The 15-pin D-sub of a small vacuum pump sits over a wiring pocket in the pump's foot. This part backs the connector and covers most of the pocket's front and underside. Sizes are in mm from the connector's axis, at the back of its mounting plate.

- Plate 39.2 x 12.5; connector body behind it 26.2 x 8.4.
- M3 jack posts at ±16.65 screw into 4.5 hexagon standoffs that end 1.5 behind the plate. Plugging forces must reach these.
- Pocket: back wall at 13.5, sides 24.25 left and 22.25 right, roof 7.5 above with 5 mm corners. Nothing may pass the foot's underside, 18.5 below.
- The foot's front face slopes back to 10 behind the plate at the underside; finish near it.
- Clear a board 25 wide, 5 to 6.6 behind and reaching 10.5 below, and a feedthrough flange on the back wall reaching 15.75 below.
- Connector and standoffs are fitted first; access is from below.
- 24 V wiring, dry air, 80 °C; must not sustain a flame.
- 1,500 a year.

Because the connector is already in place, the cover has to slide up round it. So it is a shell open at the top and back, and its front wall has a notch 26.6 mm wide that is also open at the top. The notch passes the 26.2 mm connector body with 0.2 mm each side.

The front wall is 1.5 mm thick and fills the space between plate and standoffs. The jack posts pass through two 3.2 mm holes and clamp it there, so a push on the plug goes straight into the standoffs. The sides and floor end 13.2 mm behind the plate, 0.3 mm short of the pocket's back wall. If they ran the full 13.5 mm, a moulding only 0.1 mm too long would meet that wall first and hold the front wall off the standoffs.

Below the connector the front slopes back at 50° from upright and ends about 0.5 mm proud of the foot's lower edge. The floor lies flush with the underside and clears the feedthrough flange by 1.2 mm.

I would injection mould it in flame-retardant PBT with 30% glass, which insulates and stays stiff at 80 °C under the clamped posts. Every opening faces the mould's pull or an open edge, so no slides are needed. The sides have 1° of draft inside and out, which keeps the walls at an even 1.5 mm.

CAD program (FreeCAD, mm):

```python
"""Carrier, drawn from the connector's axis at the back of its plate: x to the right, y up, z out towards the plug.

BASE_Z, DSUB_Y, DSUB_Z and POCKET_Y are places in the pump, where z is up and y runs from front to back.
"""

import math

import FreeCAD as App
import Part
from FreeCAD import Vector

BASE_Z = 2
DSUB_Y = -58
DSUB_Z = 20.5
POST_PITCH = 33.3
CARRIER_W, CHIN_Y, CHIN_TILT = 42.5, -10.5, 50
POCKET_Y = -44.5
CARRIER_TOP = 5
CARRIER_WALL = 1.5
DRAFT = 1
BACK_GAP = 0.3  # keeps sides and floor off the pocket's back wall, so that the front wall seats on the standoffs


def carrier_body(wall=0):
    """About the connector's middle, behind its flange; with a wall, the room inside, which is open at the top."""
    depth, floor = POCKET_Y - BACK_GAP - DSUB_Y, BASE_Z - DSUB_Z
    x = CARRIER_W / 2 - wall
    low, high = floor + wall, CARRIER_TOP + wall
    inset = (depth - wall) * math.tan(math.radians(DRAFT))

    # The wedge narrows along its y, which is then turned up to z
    body = Part.makeWedge(-x, -depth, -high, -high + inset, -x + inset,
                          x, -wall, -low, -low - inset, x - inset)
    body.rotate(Vector(0, 0, 0), Vector(1, 0, 0), 90)

    chin = Part.makeBox(100, 100, 50, Vector(-50, -50, -wall))
    chin.Placement = App.Placement(Vector(0, CHIN_Y, 0), App.Rotation(Vector(1, 0, 0), CHIN_TILT)) * chin.Placement
    body = body.cut(chin)
    return body.makeFillet(0.6, [e for e in body.Edges if e.CenterOfMass.z > 0.1 - depth])


carrier = carrier_body().cut(carrier_body(CARRIER_WALL))
carrier = carrier.cut(Part.makeBox(26.6, 11, CARRIER_WALL, Vector(-26.6 / 2, 1 - 11 / 2, -CARRIER_WALL)))
for x in (-POST_PITCH / 2, POST_PITCH / 2):
    carrier = carrier.cut(Part.makeCylinder(1.6, 20, Vector(x, 0, -10)))

result = carrier.removeSplitter()
Part.show(result)
```
